- Joins a bought gear motor to the cast arm that carries a robot's drive wheel. Datum: the wheel shaft's axis.
- Gearbox: 110 mm square face, four M6 threads 14 deep on a 60 mm square.
- Arm: 112 mm square machined flange, 12 thick at its screws. A round bearing housing, 106 in diameter, stands on its far side, so screws from there must pass outside it.
- A 6 mm dowel in the arm, 46 from the axis, stands out by 8.
- The shaft passes through with a 37 mm collar.
- The shaft centres the gearbox.
- Torque 100 N m, both ways; the gear motor weighs 9.7 kg.
- Indoors, close to the floor.
- 800 a year are needed.

The gearbox's own screws lie 42 mm from the axis, inside the bearing housing's 53, and cannot be reached through the arm. The plate moves the joint outward: it is screwed to the gearbox first, and then the arm is screwed to it by four M8 on a 90 mm square, 64 mm from the axis.

I cut it by laser from S235, 112 mm square, and zinc plate it. The M6 holes are countersunk, so the plate lies flat on the arm. At 10 mm thick it lets an M8 x 20 screw, after 12 mm of flange, hold in 8 mm of thread and end 2 mm short of the gearbox.

100 N m is only about 400 N on each M8. The dowel's hole is 6.2, as it only sets the angle while the shaft does the centring. The middle hole of 44 clears the collar by 3.5 all round.

The part in CadQuery (millimetres):

```python
"""Gearbox plate."""

import cadquery as cq

ARM_X = 230
GEAR_FLANGE = 112
GEAR_PITCH = 90
PLATE_T = 10
PLATE_PITCH = 60
DOWEL_Y = 46
DOWEL_D = 6
SHAFT_COLLAR = 37
CLEAR = {3: 3.4, 4: 4.5, 5: 5.5, 6: 6.6, 8: 9, 10: 11, 12: 13.5, 14: 15.5}       # ISO 273, medium

plate = (
    cq.Workplane("YZ", origin=(ARM_X, 0, 0))
    .rect(GEAR_FLANGE, GEAR_FLANGE)
    .extrude(-PLATE_T)
    .edges("|X")
    .fillet(12)
    .pushPoints([(0, 0)])
    .hole(SHAFT_COLLAR + 7)
    .rarray(GEAR_PITCH, GEAR_PITCH, 2, 2)
    .hole(8)
    .pushPoints([(DOWEL_Y, 0)])
    .hole(DOWEL_D + 0.2)
    # Clearance holes for ISO 10642 screws.
    .rarray(PLATE_PITCH, PLATE_PITCH, 2, 2)
    .cskHole(CLEAR[6], 2 * 1.12 * 6, 90)
)

result = plate
```
